- Moving part of a flow regulator: it keeps a lowering platform at nearly the same speed with cylinder pressures from 1 to 16 MPa. Wanted flow: 2.5 to 2.9 L/min of mineral oil.
- Datum: a cross pin in a honed sleeve of 6 mm bore; the part rests against it, and distances run downstream.
- Two outlet holes of 1.6 in the sleeve's wall, centred at 15.8. The part must cover them progressively as it moves.
- The bore's floor is at 19.0. A narrower pocket behind it holds the far end of a spring, at 23.0.
- Spring: 4 mm outside, 20 long as fitted, 10.7 N there and 1.65 N/mm.
- It must slide freely for years without sticking, in oil filtered only to 150 microns.
- Make 2,000 a year.

The spring has to balance the pressure drop across an orifice, so I put the orifice in the moving part itself. At 5.97 mm diameter the area is 28 mm², and the spring's 10.7 to 13.8 N over the working stroke hold 0.38 to 0.49 MPa. Through a 1.6 mm hole, with a flow coefficient of 0.7, that passes 2.5 to 2.8 L/min.

The part is a tube 14.5 long with a 1 mm web across it near the inlet end. The 4.4 mm bore houses the spring. The downstream edge does the metering: it reaches the outlet holes after 0.5 mm and shuts them at 2.1. It is left sharp, because a chamfer would shift the point where the holes close.

Turned from 100Cr6, hardened and ground centreless, it keeps that edge and runs with 0.015 mm of clearance a side.

The model, in build123d:

```python
"""Throttle spool. Its skirt's edge meters, and stays sharp.

z runs downstream; the end that rests on the cross pin, the brief's datum, is at z = -11.5.
"""

from build123d import *

SPOOL_D = 5.97
SPOOL_START = -11.5
SPOOL_END = 3
SPOOL_POCKET = 4.4
ORIFICE_D, ORIFICE_Z, ORIFICE_L = 1.6, -9.5, 1
SPOOL_SPRING_Z = ORIFICE_Z + ORIFICE_L


def turned(*profile):
    """The solid that a closed list of (diameter, z) gives about the z axis."""
    with BuildPart() as solid:
        with BuildSketch(Plane.XZ):
            with BuildLine():
                Polyline(*[(d / 2, z) for d, z in profile], close=True)
            make_face()
        revolve(axis=Axis.Z)
    return solid.part


def ring(outer, inner, z0, z1):
    return turned((inner, z0), (outer, z0), (outer, z1), (inner, z1))


with BuildPart() as spool:
    add(ring(SPOOL_D, SPOOL_POCKET, SPOOL_START, SPOOL_END))
    add(ring(SPOOL_POCKET, ORIFICE_D, ORIFICE_Z, SPOOL_SPRING_Z))

result = spool.part
```
